- Closes the rear of a servo motor, holds the rear bearing and carries the encoder.
- Datum: the axis and the seat on the housing; outward is positive.
- Housing: bore 164 H7, sealed by a 2 mm O-ring; eight M8 screws at (±46.5, ±78) and (±78, ±46.5). Its outline is a cross 176 mm over the flats, with arms 111 mm wide and a 173 mm circle between them; the corners stay free for the motor's mounting bolts.
- Bearing 62 × 16 mm, from -14 to +2 mm. It must slide axially; a wave washer 2.8 mm high presses it with 120 N. Radial load 610 N.
- Encoder seat at +11 mm: a 32 mm bore, three M3 on a 41 mm circle, the first at 30°, four M3 on 83 mm, the first at 22.5° (from X toward Y).
- Encoder cover: 98.3 mm inside, a 102 × 2 O-ring, four M4 on a 120 mm circle, the first at 45°.
- IP65 with the cover on. Yearly need: 12,000.

Ribs, bosses and a hub on one plate at 12,000 a year call for a die casting. The fits are turned: the 163.99 h6 spigot, the bearing bore, the seats for housing, washer and cover, the 98 mm pilot and the encoder's 32 mm bore. The face round that bore, inside the pilot, stays as cast.

The plate is 11 mm thick but pocketed from both sides. A 5 mm web, eight 3 mm ribs and a 71 mm hub carry the bearing's 610 N to the spigot. The bearing bore is 62.02 mm, so the ring can slide under its washer, which sits on a turned face at 4.8 mm.

The M4 holes are drilled 11 mm deep, more than the web offers, so every second rib carries a boss for one. The M3 holes may run through, since they open under the sealed cover. The cover's O-ring lies in a milled groove 1.6 mm deep, which squeezes it by a fifth.

CAD program (CadQuery, mm):

```python
"""Rear shield."""

import math
import cadquery as cq

STOCK = 0.5  # left on castings where they are turned
DRAFT_IN = 3
EDGE_BREAK = 0.3  # on cut edges that a hand can reach
CLEAR = {3: 3.4, 4: 4.5, 5: 5.5, 8: 9}
TAP_DRILL = {3: 2.5, 4: 3.3, 5: 4.2, 6: 5, 8: 6.8, 12: 10.2}
FLANGE_T = 18
REAR_BEARING, REAR_BEARING_Z, REAR_HUB_D = (30, 62, 16), 177, 71  # 6206
RIBS = 8
RIB_T = 3
COVER_THREAD = (8.5, 11)
SPIGOT_D, SPIGOT_BORE, SPIGOT_H = 163.99, 155, 8  # h6 in the housing's H7: it centres the rotor in the stator
CORD, GROOVE_W, GROOVE_DEPTH, GROOVE_AT = 2, 2.7, 1.6, 2.5  # O-rings, squeezed by a fifth
HOUSING, HOUSING_L, SIDE_W, BARREL_D = 176, 173, 111, 173
BORE = 164
PORT = (46.5, 78)  # the eight M8 screws
HOUSING_END = FLANGE_T + HOUSING_L
SHIELD_T, SHIELD_DRAFT = 11, 1.5
SHIELD_WEB, SHIELD_RIM, SHIELD_BORE, SHIELD_BORE_LEAD, WAVE_H = 5, 3, 32, 0.5, 2.8
WAVE_SEAT = REAR_BEARING_Z + REAR_BEARING[2] + WAVE_H - HOUSING_END
REAR_HUB_Z = REAR_BEARING_Z - 2 - HOUSING_END
COVER_PILOT_D, COVER_PILOT_H, COVER_RING_D, COVER_CIRCLE = 98, 2.5, 102, 120
CARRIER_CIRCLE = 41
CUP_CIRCLE = 83


def tan(degrees):
    return math.tan(math.radians(degrees))


def polar(radius, degrees):
    return radius * math.cos(math.radians(degrees)), radius * math.sin(math.radians(degrees))


def circle_of(diameter, count, start=0):
    return [polar(diameter / 2, start + 360 * k / count) for k in range(count)]


PORTS = [(sx * x, sy * y) for x, y in (PORT, PORT[::-1]) for sx in (-1, 1) for sy in (-1, 1)]
COVER_SCREWS = circle_of(COVER_CIRCLE, 4, 45)
CUP_SCREW_START = 22.5
CUP_SCREWS = circle_of(CUP_CIRCLE, 4, CUP_SCREW_START)
CARRIER_SCREWS = circle_of(CARRIER_CIRCLE, 3, 30)


def turned(points):
    """A closed outline of (radius, z), revolved about Z."""
    return cq.Workplane("XZ").polyline(points).close().revolve(360, (0, 0, 0), (0, 1, 0))


def placed(tool, points, z):
    """Copies of a tool at the points, on the level z."""
    return cq.Workplane("XY", origin=(0, 0, z)).pushPoints(points).eachpoint(lambda loc: tool.moved(loc), True)


def tapped_hole(size, thread, drilled=None):
    """A tapped hole below z = 0. A blind one goes on at the tap drill's size, and ends in its point."""
    core = TAP_DRILL[size] / 2
    floor = [(core, -thread), (core, -drilled), (0, -drilled - core * tan(31))] if drilled else [(0, -thread)]
    return turned([(0, 0), (size / 2, 0), (size / 2, -thread), *floor]).val()


def cored_lead(size):
    """The tapered lead that a die's pin leaves below z = 0 for a tap drill."""
    radius, depth = TAP_DRILL[size] / 2 - 0.05, 2.7 * TAP_DRILL[size]
    return cq.Solid.makeCone(radius - depth * tan(DRAFT_IN), radius, depth, cq.Vector(0, 0, -depth))


def spigot_outline(way):
    """The turned spigot of a shield with its O-ring groove, from the seat outward along way."""
    r = SPIGOT_D / 2
    steps = [(r, 0), (r, GROOVE_AT), (r - GROOVE_DEPTH, GROOVE_AT), (r - GROOVE_DEPTH, GROOVE_AT + GROOVE_W),
             (r, GROOVE_AT + GROOVE_W), (r, SPIGOT_H - 1), (r - 0.6, SPIGOT_H)]
    return [(x, way * z) for x, z in steps]


def pocket_up(sketch, z, depth, draft, radius):
    """What a die leaves hollow above z: it narrows with the draft toward a floor with rounded corners."""
    return (
        cq.Workplane("XY", origin=(0, 0, z))
        .placeSketch(sketch)
        .extrude(depth, taper=draft)
        .faces(">Z")
        .edges()
        .fillet(radius)
    )


def along_rim(edge):
    """Whether an edge of a pocket's floor lies on, or runs into, one of the four flat sides."""
    ends = (edge.startPoint(), edge.endPoint())
    return max(abs(v) for end in ends for v in (end.x, end.y)) > HOUSING / 2 - SHIELD_RIM - 1


def pocket_down(sketch, z, depth, draft, radius):
    """What a die leaves hollow below z, lofted from each mouth to its smaller floor with rounded corners."""
    hollows = []
    for face in sketch.faces().vals():
        mouth = face.outerWire()
        floor = mouth.offset2D(-depth * tan(draft), "intersection")[0]
        if any(along_rim(edge) for edge in floor.Edges()):
            # spline edges here make the walls along the rim spline surfaces
            floor = cq.Wire.assembleEdges([edge.transformGeometry(cq.Matrix()) if along_rim(edge) else edge
                                           for edge in floor.Edges()])
        hollows.append(cq.Solid.makeLoft([mouth.moved(cq.Location(cq.Vector(0, 0, z))),
                                          floor.moved(cq.Location(cq.Vector(0, 0, z - depth)))]))
    return cq.Workplane(obj=cq.Compound.makeCompound(hollows)).faces("<Z").edges().fillet(radius)


def level_face(part, z):
    """The largest level face at the height z."""
    level = [face for face in part.faces("|Z").vals() if abs(face.Center().z - z) < 0.01]
    return max(level, key=lambda face: face.Area())


def rib_bays(hub_d, boss_circle, boss_d):
    """The bays between the ribs of a shield. Every second rib carries a screw boss."""
    return (
        cq.Sketch()
        .circle(SPIGOT_BORE / 2 - 0.6)
        .circle(hub_d / 2, mode="s")
        .parray(SPIGOT_BORE / 4, 0, 360, RIBS)
        .rect(SPIGOT_BORE / 2, RIB_T, mode="s")
        .reset()
        .push(circle_of(boss_circle, 4, 45))
        .circle(boss_d / 2, mode="s")
        .reset()
        .clean()
        .vertices()
        .fillet(2)
        .reset()
    )


def port_ribs():
    """Places of the ribs that tie the boss of each M8 screw to the ring behind the spigot."""
    angles = [math.degrees(math.atan2(y, x)) for x, y in PORTS]
    return [cq.Location(cq.Vector(*polar(SPIGOT_BORE / 2 + 4, a), 0), cq.Vector(0, 0, 1), a) for a in angles]


def cross_outline():
    """Outline of housing and rear shield: four flat sides, and a recess at each corner for the mounting bolts."""
    return (
        cq.Sketch()
        .rect(HOUSING, SIDE_W)
        .rect(SIDE_W, HOUSING)
        .circle(BARREL_D / 2)
        .clean()
        .vertices()
        .fillet(1)
        .reset()
    )


def back_pockets():
    """Pockets in the back keep the rim's walls even."""
    return (
        cq.Sketch()
        .rect(HOUSING - 2 * SHIELD_RIM, SIDE_W - 2 * SHIELD_RIM)
        .rect(SIDE_W - 2 * SHIELD_RIM, HOUSING - 2 * SHIELD_RIM)
        .circle(BARREL_D / 2 - SHIELD_RIM)
        .circle(SPIGOT_BORE / 2 + 2, mode="s")
        .push(PORTS)
        .circle(CLEAR[8] / 2 + SHIELD_RIM, mode="s")
        .reset()
        .push([(x + math.copysign(5, x), y + math.copysign(5, y)) for x, y in PORTS])
        .rect(10, 10, mode="s")
        .reset()
        .push(port_ribs())
        .rect(8, RIB_T, mode="s")
        .reset()
        .clean()
        .vertices()
        .fillet(1.1)
        .reset()
    )


def shield_casting():
    back, floor, rib_top = SHIELD_T + STOCK, SHIELD_T - SHIELD_WEB, -4
    hub_r, hub_top, bearing_r = REAR_HUB_D / 2, REAR_HUB_Z, REAR_BEARING[1] / 2 - 0.3
    hub_foot = hub_r + (rib_top - hub_top) * tan(DRAFT_IN)
    casting = (
        cq.Workplane("XY", origin=(0, 0, -STOCK))
        .placeSketch(cross_outline())
        .extrude(back + STOCK, taper=SHIELD_DRAFT)
        .union(turned([(0, -STOCK), (BORE / 2 + 0.7, -STOCK), (BORE / 2 + 0.3, -SPIGOT_H), (SPIGOT_BORE / 2, -SPIGOT_H),
                       (SPIGOT_BORE / 2 - 0.4, rib_top), (hub_foot, rib_top), (hub_r, hub_top), (0, hub_top)]))
        .cut(pocket_up(rib_bays(2 * hub_foot + 0.4, COVER_CIRCLE, 9), rib_top, floor - rib_top, DRAFT_IN, 1))
        # pilot of the encoder cover, round the floor that carries the encoder
        .union(turned([(0, back), (COVER_PILOT_D / 2 + STOCK, back),
                       (COVER_PILOT_D / 2 + 0.3, SHIELD_T + COVER_PILOT_H), (0, SHIELD_T + COVER_PILOT_H)]))
        .cut(turned([(0, SHIELD_T), (COVER_PILOT_D / 2 - 2.8, SHIELD_T),
                     (COVER_PILOT_D / 2 - 2.5, SHIELD_T + COVER_PILOT_H), (0, SHIELD_T + COVER_PILOT_H)]))
        .cut(turned([(0, hub_top), (bearing_r, hub_top), (bearing_r - 0.8, WAVE_SEAT - STOCK),
                     (bearing_r - 5.2, WAVE_SEAT - STOCK), (bearing_r - 5.5, floor + 0.5),
                     (SHIELD_BORE / 2 - 0.3, floor + 0.5), (SHIELD_BORE / 2 - 0.7, SHIELD_T), (0, SHIELD_T)]))
        .cut(pocket_down(back_pockets(), back, 7.5, DRAFT_IN, 0.6))
    )
    mouths = [wire for wire in level_face(casting, back).innerWires() if len(wire.Edges()) > 1]
    # facing leaves these edges broken
    casting = casting.newObject([edge for wire in mouths for edge in wire.Edges()]).chamfer(STOCK + EDGE_BREAK)
    port = cq.Solid.makeCone(CLEAR[8] / 2 - 0.25, CLEAR[8] / 2 + 0.35, back + STOCK)
    return casting.cut(placed(cored_lead(4), COVER_SCREWS, back)).cut(placed(port, PORTS, -STOCK))


SHIELD_BORES = [(REAR_BEARING[1] / 2 + 0.6, REAR_HUB_Z), (REAR_BEARING[1] / 2 + 0.01, REAR_HUB_Z + 1), (REAR_BEARING[1] / 2 + 0.01, WAVE_SEAT),
                (SHIELD_BORE / 2, WAVE_SEAT), (SHIELD_BORE / 2, SHIELD_T + 1)]
SHIELD_BACK = [(COVER_PILOT_D / 2 - 0.5, SHIELD_T + COVER_PILOT_H), (COVER_PILOT_D / 2, SHIELD_T + COVER_PILOT_H - 0.5), (COVER_PILOT_D / 2, SHIELD_T), (HOUSING * 0.6, SHIELD_T)]
COVER_GROOVE_R = (COVER_RING_D + CORD) / 2

far, spigot = HOUSING * 0.6, spigot_outline(-1)
cover_groove = (
    cq.Workplane("XY", origin=(0, 0, SHIELD_T))
    .circle(COVER_GROOVE_R + GROOVE_W / 2)
    .circle(COVER_GROOVE_R - GROOVE_W / 2)
    .extrude(-GROOVE_DEPTH)
)
shield = (
    shield_casting()
    .cut(turned([(far, 0), *spigot, (far, -SPIGOT_H)]))
    .cut(turned([(0, REAR_HUB_Z), *SHIELD_BORES, (0, SHIELD_T + 1)]))
    .cut(turned([*SHIELD_BACK, (far, SHIELD_T + COVER_PILOT_H)]))
    .cut(cover_groove)
)
for z in (0, SHIELD_T):
    shield = shield.newObject(level_face(shield, z).outerWire().Edges()).chamfer(EDGE_BREAK)

bore_lead = cq.Solid.makeCone(SHIELD_BORE / 2, SHIELD_BORE / 2 + SHIELD_BORE_LEAD, SHIELD_BORE_LEAD,
                              cq.Vector(0, 0, SHIELD_T - SHIELD_BORE_LEAD))
shield = (
    shield.cut(cq.Workplane(obj=bore_lead))
    .cut(placed(tapped_hole(4, *COVER_THREAD), COVER_SCREWS, SHIELD_T))
    .cut(placed(tapped_hole(3, SHIELD_WEB + 1), CUP_SCREWS + CARRIER_SCREWS, SHIELD_T))
)

result = shield
```
